At the rear of a clay target thrower's head, one part holds the end of the mainspring and carries the handle used for aiming. Measure from the middle of the head tube's top face, at this part's front face.

- Head tube: steel, 38.1 mm wide and 19 mm high, running fore and aft; this part is fixed on it for good.
- Tension rod: 9.5 mm, passes through 26.2 mm above the datum, on the centreline. A nut behind pulls on this part with up to 1,070 N, forward.
- Handle: steel tube, 19 mm across, pointing to the rear, centred 33 mm to the right and 1.8 mm below the datum. The hand may pull 200 N sideways, up to 115 mm behind this part.
- A lever rocks back 22 to 27 mm to the right. Keep that space free from 20 mm above the datum upward.
- Outdoor use; 2,000 a year.

The rod pulls 26 mm above the tube, so the root sees 1,070 N × 26.2 mm = 28 N m at every cocking. A flat 4.76 mm plate as wide as the tube would run at 195 MPa, too near S235's yield of 235 for a load that returns with each throw. I fold the left edge forward into a gusset that runs 38 mm along the tube and props the wall in the direction of the pull.

To the right a wing, 40 mm tall, reaches down beside the tube and out to 50 mm, so that it backs the handle's whole end. A 200 N pull at the handle's far end bends it to about 150 MPa. Its top stays 19 mm above the tube, under the rocking lever.

One laser-cut blank with one bend does both jobs. The inside radius equals the thickness. The rod's hole is 10.5 mm, and the part is welded on and powder coated.

CAD program (OpenSCAD, mm):

```openscad
// Anchor. Takes the tension bolt and carries the handle; origin on the head tube, in its front face.

$fn = 96;
eps = 0.01;

PLATE = 4.76;
CORNER = 3;
KNUCKLE_H = 69;
HEAD_W = 38.1;
HEAD_H = 19.05;
HEAD_LOW = KNUCKLE_H + PLATE;
HEAD_TOP = HEAD_LOW + HEAD_H;
ANCHOR_TOP = 132;
GUSSET_L = 38;
GUSSET_TIP = 20;
WING_X = 50;
WING_DOWN = 21;
WING_UP = 19;
ANCHOR_HOLE = 10.5;
SPRING_Z = 119;

ANCHOR_H = ANCHOR_TOP - HEAD_TOP;
ANCHOR_BEND_X = -HEAD_W / 2 + 2 * PLATE;

// Outlines as [x, y, corner radius]
ANCHOR_WALL = [
    [ANCHOR_BEND_X, 0, 0],
    [HEAD_W / 2, 0, 0],
    [HEAD_W / 2, -WING_DOWN, 0],
    [WING_X, -WING_DOWN, CORNER],
    [WING_X, WING_UP, CORNER],
    [HEAD_W / 2 - 1, WING_UP, CORNER],
    [9, ANCHOR_H, 6],
    [ANCHOR_BEND_X, ANCHOR_H, 0]
];
ANCHOR_GUSSET = [
    [PLATE, 0, 0],
    [GUSSET_L, 0, 0],
    [GUSSET_L, 12, CORNER],
    [GUSSET_TIP, ANCHOR_H, CORNER],
    [PLATE, ANCHOR_H, 0]
];

function xy(p) = [p[0], p[1]];
function unit(v) = v / norm(v);

// Arc of radius r that rounds corner p between its neighbours a and b
function corner_arc(a, p, b, r) =
    let (
        u = unit(a - p),
        v = unit(b - p),
        half = acos(u * v) / 2,
        centre = p + unit(u + v) * r / sin(half),
        start = p + u * r / tan(half) - centre,
        from = atan2(start[1], start[0]),
        sweep = sign(cross(v, u)) * (180 - 2 * half),
        steps = ceil($fn * abs(sweep) / 360)
    )
    [for (i = [0:steps]) centre + r * [cos(from + sweep * i / steps), sin(from + sweep * i / steps)]];

module rounded_polygon(points) {
    n = len(points);
    polygon([
        for (i = [0:n - 1])
            let (p = points[i])
            each p[2] == 0
                ? [xy(p)]
                : corner_arc(xy(points[(i + n - 1) % n]), xy(p), xy(points[(i + 1) % n]), p[2])
    ]);
}

module wall() {
    rotate([90, 0, 0])
        linear_extrude(PLATE)
            difference() {
                rounded_polygon(ANCHOR_WALL);
                translate([0, SPRING_Z - HEAD_TOP]) circle(d = ANCHOR_HOLE);
            }
}

module gusset() {
    translate([-HEAD_W / 2, 0, 0])
        rotate([90, 0, 90])
            linear_extrude(PLATE)
                rounded_polygon(ANCHOR_GUSSET);
}

module bend() {
    translate([ANCHOR_BEND_X, PLATE, 0])
        linear_extrude(ANCHOR_H) {
            intersection() {
                difference() {
                    circle(2 * PLATE);
                    circle(PLATE);
                }
                translate([-20, -20]) square(20);
            }
            // Short straight ends that run into the wall and the gusset
            translate([0, -2 * PLATE]) square([eps, PLATE]);
            translate([-2 * PLATE, 0]) square([PLATE, eps]);
        }
}

union() {
    wall();
    bend();
    gusset();
}
```
